Design the cap that closes a spindle's rear bearing bore and carries its speed sensor. Its seat in the housing is the datum, positions run rearward, and angles start at the top and run anticlockwise as seen from the rear. The bearing bore is 110 mm; the outer ring ends at −6 and must keep 1.5 of free travel. A ring of 97 diameter turns inside the cap from −6 to 4, and a toothed wheel's rim from 13. The seat's recess is 158 wide, with four M5 threads on 130 at 45°. The sensor's bracket rests at 8 and needs two M5 threads, 65 from the axis toward 270° and 23 to each side. Three 5.5 mm motor leads pass together at radius 68, 340°, and a 4.4 cable at radius 68, 110°, all sealed. An earth lug needs an M5 thread at radius 68, 28°. Loads are light; the bearings are greased. 500 a year.

The sensor's bracket sets the level of the rear face, so the cap is a flat disc, 156 across and 8 thick, turned from S355 tube. A short nose of 109.96 centres it in the bearing bore. The nose reaches to −4.5, which leaves the outer ring exactly 1.5 of travel.

Through the middle, a 98 bore runs 0.5 from the turning ring. This narrow gap holds grease back without rubbing.

The 8 mm thickness gives the sensor and earth screws full threads, so they need no nuts behind the cap. It also gives the lead seals a grip. The three motor leads fit within a 12.7 circle, so a 16 hole leaves room for a rubber plug with a separate bore for each. The cable gets an 8 hole and a plug of its own. All holes run straight through and are drilled after turning.

The model, in OpenSCAD:

```openscad
// Rear bearing cap.

$fn = 96;

CLEAR_5 = 5.5;
SLIP = 0.04;
REAR_OD = 110;
REAR_W = 20;
REAR_Z = 462;
FLOAT = 1.5;
REAR_ABUTMENT_D = 98;
REAR_RING_Z = REAR_Z + 2 * REAR_W;
CAP_D = 156;
CAP_Z = 508;
CAP_T = 8;
CAP_SCREWS = [130, 4, 45];  // diameter, count, start angle
CAP_NOSE_Z = REAR_RING_Z + FLOAT - CAP_Z;
PLATE_R = 65;
PLATE_SCREW_Y = 23;
LEAD_R = 68;
POWER_ANGLE = 340;
SENSOR_ANGLE = 110;
EARTH_ANGLE = 28;
POWER_HOLE_D = 16;
SENSOR_HOLE_D = 8;
EDGE = 0.5;
eps = 0.1;

function polar(r, angle) = [r * cos(angle), r * sin(angle)];

POWER_XY = polar(LEAD_R, POWER_ANGLE);
SENSOR_XY = polar(LEAD_R, SENSOR_ANGLE);
EARTH_XY = polar(LEAD_R, EARTH_ANGLE);
LEAD_HOLES = [[POWER_HOLE_D, POWER_XY], [SENSOR_HOLE_D, SENSOR_XY]];
PLATE_HOLES = [for (side = [-1, 1]) [side * PLATE_SCREW_Y, -PLATE_R]];

// Half the section of the cap, with the chamfers cut.
module section() {
    bore = REAR_ABUTMENT_D / 2;
    nose = (REAR_OD - SLIP) / 2;
    rim = CAP_D / 2;
    polygon([
        [bore + EDGE, CAP_NOSE_Z],
        [nose - EDGE, CAP_NOSE_Z],
        [nose, CAP_NOSE_Z + EDGE],
        [nose, 0],
        [rim - EDGE, 0],
        [rim, EDGE],
        [rim, CAP_T - EDGE],
        [rim - EDGE, CAP_T],
        [bore + EDGE, CAP_T],
        [bore, CAP_T - EDGE],
        [bore, CAP_NOSE_Z + EDGE]
    ]);
}

module hole(d, xy) {
    translate([xy[0], xy[1], -eps])
        cylinder(d = d, h = CAP_T + 2 * eps);
}

difference() {
    rotate_extrude($fn = 360) section();
    for (k = [0 : CAP_SCREWS[1] - 1])
        hole(CLEAR_5, polar(CAP_SCREWS[0] / 2, CAP_SCREWS[2] + k * 360 / CAP_SCREWS[1]));
    for (xy = concat(PLATE_HOLES, [EARTH_XY]))
        hole(5, xy);
    for (lead = LEAD_HOLES)
        hole(lead[0], lead[1]);
}
```
